A robot hand's metal back shell has an opening 77 mm high, from 40 to 117 mm above the lower edge of the hand's wrist adapter, and about 83 mm wide, through which technicians reach the finger drives, and this cover closes it and carries on the shell's curved skin, which rises up to 8.5 mm above the flat seam. Four frame bosses, 4.2 mm wide with M2 threads, end 5 mm above the seam at heights of 76 and 107.5 mm from the adapter's lower edge, 21.8 mm to the thumb's side of the middle and 18.8 and 21.0 mm to the other; connectors near them reach 6.35 mm above the seam, under skin that is only 7.9 mm high at the outermost edge. It is removed for each repair, bears the 7.5 N weight of a hand laid on its back, and is needed 300 times a year.

Height decides the material. Over the outermost connector there is less than 2 mm between its top and the outer skin. A 2 mm moulded wall would touch it. Milled 6061 can be 1.2 mm thick, which leaves about 0.25 mm at the connector's outer edge.

The wall alone is too thin for countersunk heads. Round each screw it thickens inward in a shallow cone down to the boss, to about 3.5 mm. The M2 heads sink about 0.7 mm below the skin, and 1.65 mm of metal stays under them. The cover thus stands on the frame's four bosses, and the weight of a hand laid on its back goes there instead of into the shell's rim.

The seam is one flat plane, with a 0.05 mm gap there and 0.2 mm at each end, so the cover lifts straight off. It is tumbled and clear anodised.

The model, in build123d:

```python
"""Back cover. z is the height from the wrist adapter's lower edge; y points out of the hand's back, with the seam at 17; the thumb's side is -x."""

import functools
import math
from build123d import *

CLEAR = {1.6: 1.8, 2: 2.2, 2.5: 2.7, 3: 3.2, 4: 4.5}
COLLAR_TOP = 29
SPIGOT_D, HEEL_TOP = 32, 36
PALM_ROWS = [(28, 23.5, 23.5, 20.6, 2.05, 20.6, 2.05), (33, 31.5, 31, 21.3, 2.3, 21.2, 2.3), (36.5, 35.5, 35, 21.5, 2.4, 21.5, 2.5),
             (41, 39, 38.5, 21.7, 2.6, 21.7, 2.8), (46, 40.5, 40.5, 21.9, 2.85, 21.8, 3.1), (54, 41.3, 42, 21.9, 3, 22, 3.5),
             (64, 41.8, 42.2, 21.3, 2.8, 22.2, 3.9), (76, 42.4, 42.2, 20.2, 2.65, 22.4, 4.3), (88, 43.1, 42.2, 16.3, 2.45, 22.6, 4.7),
             (98, 43.7, 42.5, 14.3, 2.4, 22.8, 5), (112, 44.5, 43.7, 11.5, 2.3, 23, 5.2), (126, 45, 45.4, 8.7, 2.4, 23, 5.4), (146, 45, 45.6, 8, 2.4, 23, 5.4)]
BACK_PANEL_ROWS = [(28, 14, 12), (34, 22, 16), (38, 31, 21), (42, 36.5, 24), (47, 39.3, 25.3), (54, 40, 25.5), (100, 41.8, 25.5), (146, 43, 25)]  # height, half width, back
WIDEST_Y, SEAM_Y, SEAM_GAP, SEAM_R = 1, -1, 0.1, 5
BACK_WALL = 1.2
HEEL_R = 6.5
PALM_TOP = [(-48, 127.6), (-24, 128.3), (-8, 128.3), (10, 127.4), (23, 123.9), (32, 121.2), (48, 119)]
BACK_RISE, BACK_RISE_Y = 14.5, (3, 15)
BUMP_LOW, BUMP_HIGH, BUMP_LOW_R, BUMP_HIGH_R = 53, 98.3, 9.8, 10.4
CREASE_AT, CREASE_SLOPE, CREASE_L, CREASE_W, CREASE_DEPTH = (26, 90.5), -0.25, 12, 4, 0.7
COVER_SEAM_Y = 17  # the seam along the foot of the raised back lies in one plane
BACK_COVER_FROM, BACK_COVER_TO = 40, 117
COVER_SCREW_Z, SHELL_SPACER, SPACER_LENGTH, BACK_SINK_Y = (76, 107.5), (-0.3, 121), 18, 24.8
FRAME_BACK = 4
BEAM_TO = 44.5
RIBS = [(-21.8, 0), (16.6, 4)]  # x at the beam, lean; they stand between the finger drives
SWIVEL_X = -24
SWIVEL_Y = -15
CUT, KEEP = Mode.SUBTRACT, Mode.INTERSECT
X, Y, Z = Vector(1, 0, 0), Vector(0, 1, 0), Vector(0, 0, 1)


def on_rib(rib, z, aside=0):
    x, lean = rib
    return x + (z - BEAM_TO) * math.tan(math.radians(lean)) + aside, z


COVER_SCREWS = [on_rib(rib, z) for rib in RIBS for z in COVER_SCREW_Z]
BACK_SCREWS = [*COVER_SCREWS, SHELL_SPACER]


def outline(corners):
    """A face through corners (u, v), rounded where a radius follows."""
    marks = []
    for before, here, after in zip(corners[-1:] + corners[:-1], corners, corners[1:] + corners[:1]):
        p = Vector(*here[:2])
        if len(here) == 2:
            marks.append((p,))
            continue
        a, b = (Vector(*before[:2]) - p).normalized(), (Vector(*after[:2]) - p).normalized()
        half, r = math.acos(a.dot(b)) / 2, here[2]
        marks.append((p + a * (r / math.tan(half)), p + (a + b).normalized() * (r / math.sin(half) - r), p + b * (r / math.tan(half))))
    return closed(marks)


def closed(marks):
    edges = []
    for here, after in zip(marks, marks[1:] + marks[:1]):
        if len(here) == 3:
            edges.append(Edge.make_three_point_arc(*here))
        if (after[0] - here[-1]).length > 1e-6:
            edges.append(Edge.make_line(here[-1], after[0]))
    return Face(Wire(edges))


def panel(u0, u1, v0, v1, low=0, high=None):
    """A rectangle; low rounds its corners at v0, high those at v1."""
    radii = (low, low) + (low if high is None else high,) * 2
    return outline([(*c, r) if r else c for c, r in zip([(u0, v0), (u1, v0), (u1, v1), (u0, v1)], radii)])


def along_x(face, x0, x1, mode=Mode.ADD):
    extrude(Plane.YZ.offset(x0) * face, x1 - x0, dir=X, mode=mode)


def along_y(face, y0, y1, mode=Mode.ADD):
    extrude(Plane.XZ.offset(-y0) * face, y1 - y0, dir=Y, mode=mode)


def spin(profile, at=(0, 0, 0), way=Z, mode=Mode.ADD):
    """Revolves corners (radius, distance along way) about the line through at."""
    revolve(Plane(at, z_dir=way) * (Plane.XZ * outline(profile)), Axis(at, way), mode=mode)


def hole(at, way, d, depth, lead=0, then=None):
    """A hole from a face, with a lead-in; then: a narrower drilled end (d, depth) with the drill's point."""
    r = d / 2
    mouth = [(r + lead, -0.01), (r + lead, 0), (r, lead)] if lead else [(r, 0)]
    end = [(then[0] / 2, depth), (then[0] / 2, then[1]), (0, then[1] + 0.3 * then[0])] if then else [(0, depth)]
    spin([(0, mouth[0][1]), *mouth, (r, depth), *end], at, way, CUT)


def between(rows, z):
    """The row at z, on curves that pass through the rows and never overshoot them."""
    k = max(0, min(len(rows) - 2, sum(r[0] <= z for r in rows) - 1))
    rate = lambda i, c: (rows[i + 1][c] - rows[i][c]) / (rows[i + 1][0] - rows[i][0])

    def slope(i, c):
        p, q = rate(max(i - 1, 0), c), rate(min(i, len(rows) - 2), c)
        return 2 * p * q / (p + q) if p * q > 0 else 0

    h = rows[k + 1][0] - rows[k][0]
    t = (z - rows[k][0]) / h
    return [(1 + 2 * t) * (1 - t) ** 2 * rows[k][c] + t * (1 - t) ** 2 * h * slope(k, c) + t * t * (3 - 2 * t) * rows[k + 1][c] + t * t * (t - 1) * h * slope(k + 1, c)
            for c in range(1, len(rows[0]))]


def oval(angle, a, b, n):
    """How far an oval of fullness n reaches from its middle at that angle."""
    return (abs(math.cos(angle) / a) ** n + abs(math.sin(angle) / b) ** n) ** (-1 / n)


def blend(a, b, width):
    """The greater of a and b, with the crease between them filleted."""
    return max(a, b) + max(width - abs(a - b), 0) ** 2 / (4 * width)


def ring(points):
    return Wire([Edge.make_spline(points, periodic=True, parameters=list(range(len(points) + 1)))])


def palm_section(z, inset, bumps, floor=None):
    """The palm's outline at height z, inset from its skin; floor rounds a room in toward that height. The pad, which stands proud, has a crease."""
    low, high = between(PALM_ROWS, z - 0.5), between(PALM_ROWS, z + 0.5)
    left, right, front, n_front, back, n_back = between(PALM_ROWS, z)
    flare = inset * math.hypot(1, high[0] - low[0])
    tuck = 0
    if floor:
        tuck, front, n_front = HEEL_R - math.sqrt(HEEL_R ** 2 - max(floor + HEEL_R - z, 0) ** 2), 30, 5
    panel_half, panel_back = between(BACK_PANEL_ROWS, z)
    panel_flare = inset * math.hypot(1, min(between(BACK_PANEL_ROWS, z + 0.5)[0] - between(BACK_PANEL_ROWS, z - 0.5)[0], 1.5))
    points = []
    for k in range(-18, 54):
        t = math.tau * (0.5 + k / 72)
        half = (right if math.cos(t) > 0 else left) - flare - tuck
        if math.sin(t) < 1e-9:
            reach = oval(t, 1, 1, n_front)
            x, y = half * reach * math.cos(t), (front + WIDEST_Y - inset - tuck) * reach * math.sin(t) + WIDEST_Y
            if bumps:
                along = min(max(z, BUMP_LOW), BUMP_HIGH)
                r = BUMP_LOW_R + (BUMP_HIGH_R - BUMP_LOW_R) * (along - BUMP_LOW) / (BUMP_HIGH - BUMP_LOW) - inset
                off = math.hypot(x - SWIVEL_X, z - along)
                rise = math.sqrt(r * r - off * off) if off < 0.92 * r else (r - 0.92 * off) / 0.392
                y = -blend(-y, rise - SWIVEL_Y, 5)
            if inset < 0:
                aside = x - CREASE_AT[0]
                y += CREASE_DEPTH * math.exp(-(aside / CREASE_L) ** 2 - ((z - CREASE_AT[1] - CREASE_SLOPE * aside) / CREASE_W) ** 2)
        else:
            way = math.atan2(math.sin(t) * 0.6, math.cos(t))
            reach = blend(oval(way, half, back - WIDEST_Y - inset - tuck, n_back), oval(way, panel_half - panel_flare - tuck, panel_back - WIDEST_Y - panel_flare - tuck, 7), 1.2)
            x, y = reach * math.cos(way), WIDEST_Y + reach * math.sin(way)
        points.append(Vector(x, y, z))
    return ring(points)


@functools.cache
def palm_body(inset=0, bumps=True):
    z0, z1 = PALM_ROWS[0][0] + 5 * (inset != 0), PALM_ROWS[-1][0]
    heights = [z0 + k * (0.35 + 0.115 * k) for k in range(9)]
    heights += [heights[-1] + (z1 - heights[-1]) * k / 44 for k in range(1, 45)]
    return Solid.make_loft([palm_section(z, inset, bumps) for z in heights])


def back_room():
    """The inside of the back shell: upright at the rim, and rounded into the heel by a ball mill."""
    heights = [HEEL_TOP + 0.15 + k * (0.15 + 0.1 * k) for k in range(12)]
    heights += [heights[-1] + (PALM_ROWS[-1][0] - heights[-1]) * k / 32 for k in range(1, 33)]
    return Solid.make_loft([palm_section(z, BACK_WALL, False, HEEL_TOP) for z in heights])


def below_top(rise=0):
    """Seen from the front, all that lies under the palm's top edge."""
    edge = Edge.make_spline([Vector(x, z + rise) for x, z in PALM_TOP])
    a, b = edge @ 0, edge @ 1
    return Face(Wire([edge, Edge.make_line(b, (b.X, 0)), Edge.make_line((b.X, 0), (a.X, 0)), Edge.make_line((a.X, 0), a)]))


@functools.cache
def back_wall():
    """The back shell and its cover, before they are parted."""
    (y0, y1), seat = BACK_RISE_Y, FRAME_BACK + SPACER_LENGTH
    with BuildPart() as part:
        add(palm_body())
        along_x(outline([(-30, COLLAR_TOP), (30, COLLAR_TOP), (30, 150), (SEAM_Y, 150), (SEAM_Y, HEEL_TOP, SEAM_R), (-30, HEEL_TOP)]), -50, 50, KEEP)
        with BuildPart(mode=CUT):
            add(back_room())
            for x, z in BACK_SCREWS:
                spin([(0, 0), (3, 0), (13, 2.5), (0, 2.5)], (x, seat, z), Y, CUT)
        along_y(below_top(BACK_RISE), -30, 30, KEEP)
        over = Plane.XZ.offset(-y0) * (panel(-48, 48, 60, 170) - below_top())
        extrude(over, math.hypot(y1 - y0, BACK_RISE), dir=(0, y1 - y0, BACK_RISE), mode=CUT)
        extrude(over, 10, dir=-Y, mode=CUT)
        hole((0, 0, COLLAR_TOP), Z, SPIGOT_D, HEEL_TOP - COLLAR_TOP + 1.5, 0.5)
        for x, z in BACK_SCREWS:
            hole((x, BACK_SINK_Y + 1, z), -Y, CLEAR[2], 5, 2.15)
    return part.part


with BuildPart() as part:
    add(back_wall())
    along_x(panel(COVER_SEAM_Y + SEAM_GAP / 2, 30, BACK_COVER_FROM + 2 * SEAM_GAP, BACK_COVER_TO - 2 * SEAM_GAP), -50, 50, KEEP)

result = part.part
```
